The last gear of a small waterproof servo turns the horn through 180 degrees. At stall it carries 0.73 N m, with 48 N sideways 2 mm below the shaft's end. That end stands in muddy water. Heights z are in mm from the servo's underside.

- Driving pinion: module 0.4, 9 teeth, shifted +0.6, centres 7.6, teeth z 24.1 to 27.95.
- Two other wheels pass 2.38 from our axis, z 18.9 to 19.7 and z 22.3 to 24.1.
- Bearings: 4 x 7 x 2, z 16.6 to 18.6, inner ring 4.8 across; 6 x 10 x 2.5, z 28.6 to 31.1, inner ring 7 across.
- O-ring: 6 bore, centred at z 32.1.
- Horn: 25-tooth servo spline, 5.9 across, z 33 to 37, M3 screw.
- Magnet: 3 x 1.5, facing a chip whose top is at z 14.65.
- Room round the teeth: 12.1 across.

We build 1,500 a year.

Water at one end and tooth load in the middle call for a hardenable stainless steel, so the gear is 420. Wheel, journals and spline are one piece: turned, hobbed on the wheel, milled on the spline, hardened, then ground on the journals. A 90 degree pointed cutter mills the spline's vees: a hob 10 mm across would run out 1.9 mm below them and groove the O-ring's track.

Centres of 7.6 mm give 29 teeth. Shifted by -0.6 they measure 11.84 mm over the tips and clear the room by 0.13 mm. The face is 3.7 mm.

Below the wheel the shaft is 4.4 mm across, which leaves 0.18 mm beside the lower passing wheel, and 0.14 mm beside the upper one where the fillet begins to widen it. The 6.8 mm collar above touches only the upper bearing's inner ring. The O-ring runs on the ground 6 mm journal.

The weakest section in torsion is the spline's root, 5.26 mm round an M3 thread. It sees 730 / 25.5 = 29 MPa.

The magnet sits 0.5 mm deep and stands 1 mm out of the steel, which would otherwise short its field. That leaves 0.85 mm of air to the chip.

CAD program (build123d, mm):

```python
"""Output gear. Wheel, journals and spline in one piece; its heights are those of the case."""

import math
from collections import namedtuple
from build123d import *

Z_FLOOR, Z_CEILING = 18.6, 28.2  # gear room
Gear = namedtuple("Gear", "module teeth shift addendum thinning")
OUTPUT_WHEEL = Gear(0.4, 29, -0.6, 0.9, 0.06)
PRESSURE_ANGLE = math.radians(20)


def tip_d(gear):
    return gear.module * (gear.teeth + 2 * gear.shift + 2 * gear.addendum)


def base_d(gear):
    return gear.module * gear.teeth * math.cos(PRESSURE_ANGLE)


def root_d(gear):
    return gear.module * (gear.teeth + 2 * gear.shift - 2.5)


BUSH_FLANGE_H = 0.2
GEAR_END_PLAY = 0.05
GEAR_CHAMFER = 0.15
Z_GEAR_TOP = Z_CEILING - BUSH_FLANGE_H - GEAR_END_PLAY
LOWER_JOURNAL_D = 4
UPPER_JOURNAL_D = 6.004
Z_UPPER_BEARING = 28.6
Z_SHAFT, SHAFT_D, SHAFT_FILLET, WHEEL_FACE, COLLAR_D = 16.5, 4.4, 0.3, 3.7, 6.8
SPLINE_TEETH, SPLINE_D, SPLINE_ROOT_D = 25, 5.9, 5.26  # standard 25T servo spline, 90 degree vees
Z_SPLINE, Z_VEE, Z_TIP, TIP_D, TIP_TAPER = 32.5, 32.9, 37, 5, 0.7
HORN_THREAD = 3
HORN_CORE = 2.5
HORN_SINK = 3.4
HORN_TAP_DEPTH, HORN_DRILL_DEPTH = 6, 6.9
MAGNET_SEAT_D = 3.1
MAGNET_SEAT_H = 0.5
Z_WHEEL = Z_GEAR_TOP - WHEEL_FACE
UP = (Align.CENTER, Align.CENTER, Align.MIN)


def level(z):
    return Plane.XY.offset(z)


def polar(radius, angle):
    return radius * math.cos(angle), radius * math.sin(angle)


def half_tooth(gear, radius):
    """Half the angle that an involute tooth spans at this radius."""
    roll = math.acos(min(base_d(gear) / 2 / radius, 1))
    thickness = math.pi / 2 + 2 * gear.shift * math.tan(PRESSURE_ANGLE) - gear.thinning
    return thickness / gear.teeth + math.tan(PRESSURE_ANGLE) - PRESSURE_ANGLE - math.tan(roll) + roll


def teeth_sketch(gear, root, tip, z=0, play=0):
    """Involute teeth between two radii at height z, the first on +x; play moves each flank outward."""
    pitch, start, wider = 2 * math.pi / gear.teeth, max(root, base_d(gear) / 2), 2 * play / base_d(gear)
    radii = [start + (tip - start) * share for share in (0, 0.12, 0.35, 0.65, 1)]
    with BuildSketch(level(z)) as sketch:
        with BuildLine():
            for k in range(gear.teeth):
                middle, foot = k * pitch, half_tooth(gear, root) + wider
                flanks = [[polar(r, middle + side * (half_tooth(gear, r) + wider)) for r in radii] for side in (-1, 1)]
                for side, flank in zip((-1, 1), flanks):
                    Spline(*flank)
                    if start > root:
                        Line(polar(root, middle + side * foot), flank[0])
                ThreePointArc(flanks[0][-1], polar(tip, middle), flanks[1][-1])
                ThreePointArc(polar(root, middle + foot), polar(root, middle + pitch / 2), polar(root, middle + pitch - foot))
        make_face()
    return sketch.sketch


def gear_sketch(gear, z=0):
    return teeth_sketch(gear, root_d(gear) / 2, tip_d(gear) / 2, z)


def spline_vee():
    """One groove of the spline, on +x; it runs out in a cone."""
    root, deep = SPLINE_ROOT_D / 2, (SPLINE_D - SPLINE_ROOT_D) / 2 + 0.02
    with BuildPart() as vee:
        with BuildSketch(level(Z_VEE)):
            Polygon((root, 0), (root + deep, -deep), (root + deep, deep), align=None)
        extrude(amount=Z_TIP - Z_VEE)
        with BuildSketch(level(Z_VEE)):
            Polygon((root, 0), (root + deep, 0), (root + deep, deep), align=None)
        revolve(axis=Axis((0, 0, Z_VEE), (-1, 0, 0)), revolution_arc=180)
    return vee.part


low, high, vee = LOWER_JOURNAL_D / 2, UPPER_JOURNAL_D / 2, spline_vee()
with BuildPart() as gear:
    with BuildSketch(Plane.XZ) as outline:
        Polygon(
            (0, Z_SHAFT), (low - GEAR_CHAMFER, Z_SHAFT), (low, Z_SHAFT + GEAR_CHAMFER), (low, Z_FLOOR), (SHAFT_D / 2, Z_FLOOR),
            (SHAFT_D / 2, Z_WHEEL), (COLLAR_D / 2, Z_WHEEL), (COLLAR_D / 2, Z_UPPER_BEARING),
            (high, Z_UPPER_BEARING), (high, Z_SPLINE - 0.1), (SPLINE_D / 2, Z_SPLINE),
            (SPLINE_D / 2, Z_TIP - TIP_TAPER), (TIP_D / 2, Z_TIP), (0, Z_TIP), align=None)
        fillet(outline.vertices().sort_by_distance((SHAFT_D / 2, Z_WHEEL))[0], SHAFT_FILLET)
    revolve(axis=Axis.Z)
    with PolarLocations(0, SPLINE_TEETH):
        add(vee, mode=Mode.SUBTRACT)
    extrude(gear_sketch(OUTPUT_WHEEL, Z_WHEEL), WHEEL_FACE)
    with Locations((0, 0, Z_TIP)):
        CounterSinkHole(HORN_THREAD / 2, HORN_SINK / 2, HORN_TAP_DEPTH, 90)
        Hole(HORN_CORE / 2, HORN_DRILL_DEPTH)
    with Locations((0, 0, Z_SHAFT)):
        Cylinder(MAGNET_SEAT_D / 2, MAGNET_SEAT_H, align=UP, mode=Mode.SUBTRACT)

result = gear.part
```
